- Job: ties a diagonal brace to a carbon arm of a multirotor, without a hole in the arm.
- Datum: the arm's axis. The arm is 22 mm wide and 34 mm high, with 8 mm corners.
- A cap grips the arm's other side. Its two M4 × 30 screws lie 21 mm above and below the axis and pass 15.5 mm before they reach this part.
- The brace ends in a fork with a 32 mm high slot, centred on the axis height. Its upright M5 bolt stands 24 mm from the axis.
- The brace leaves at 45 degrees in plan, and pulls or pushes with about 85 N.
- The position along the arm is set at assembly.
- Rain and vibration. 800 a year.

A hole would weaken the arm, so this half grips it by friction. It is milled from 6061-T6 and anodised, with the threads masked.

The body is 28 mm long and 50 mm high. It starts 0.5 mm from the arm's axis, so the two halves can't meet before they grip. The seat has 0.15 mm of play above and below, and none in the direction that the screws close. Behind the arm, 4 mm of metal remains. The threads go right through the 14.5 mm body, which uses all that is left of the 30 mm screws.

A lug 16 mm wide reaches out to the brace's bolt. It is 31.9 mm high, which leaves 0.1 mm in the fork, so the bolt doesn't bend the fork when it is tightened. The hole is reamed to 5.1 mm to keep the joint from rattling, with 5.4 mm of metal round it.

CAD program (build123d, mm):

```python
"""Clamp saddle."""

from build123d import *

BEAM_W, BEAM_H, BEAM_R = 22, 34, 8
BEAM_PLAY = 0.15  # above the arm and below it; the tube is moulded to within 0.1
CLAMP_L, CLAMP_H, CLAMP_D, CLAMP_GAP, CLAMP_SCREW = 28, 50, 15, 0.5, 21
LUG_Y, LUG_W, LUG_H, LUG_HOLE = 24, 16, 32, 5.1
FORK_PLAY = 0.1
CUT = Mode.SUBTRACT


def clamp_section(plane, wider=0, taller=0):
    """The seat in a split clamp has play across the way that it closes."""
    with BuildSketch(plane) as section:
        RectangleRounded(BEAM_W + 2 * wider, BEAM_H + 2 * taller, BEAM_R)
    return section.sketch


def clamp_half(hole):
    with BuildPart() as half:
        with BuildSketch(Plane.XZ.offset(-CLAMP_GAP)):
            RectangleRounded(CLAMP_L, CLAMP_H, 4)
            with GridLocations(0, 2 * CLAMP_SCREW, 1, 2):
                Circle(hole / 2, mode=CUT)
        extrude(amount=CLAMP_GAP - CLAMP_D)
        extrude(clamp_section(Plane.YZ, taller=BEAM_PLAY), CLAMP_L, both=True, mode=CUT)
    return half.part


with BuildPart() as saddle:
    add(clamp_half(4))
    with BuildSketch():
        with Locations((0, (CLAMP_D + LUG_Y) / 2)):
            Rectangle(LUG_W, LUG_Y - CLAMP_D)
        with Locations((0, LUG_Y)):
            Circle(LUG_W / 2)
            Circle(LUG_HOLE / 2, mode=CUT)
    extrude(amount=LUG_H / 2 - FORK_PLAY / 2, both=True)

result = saddle.part
```
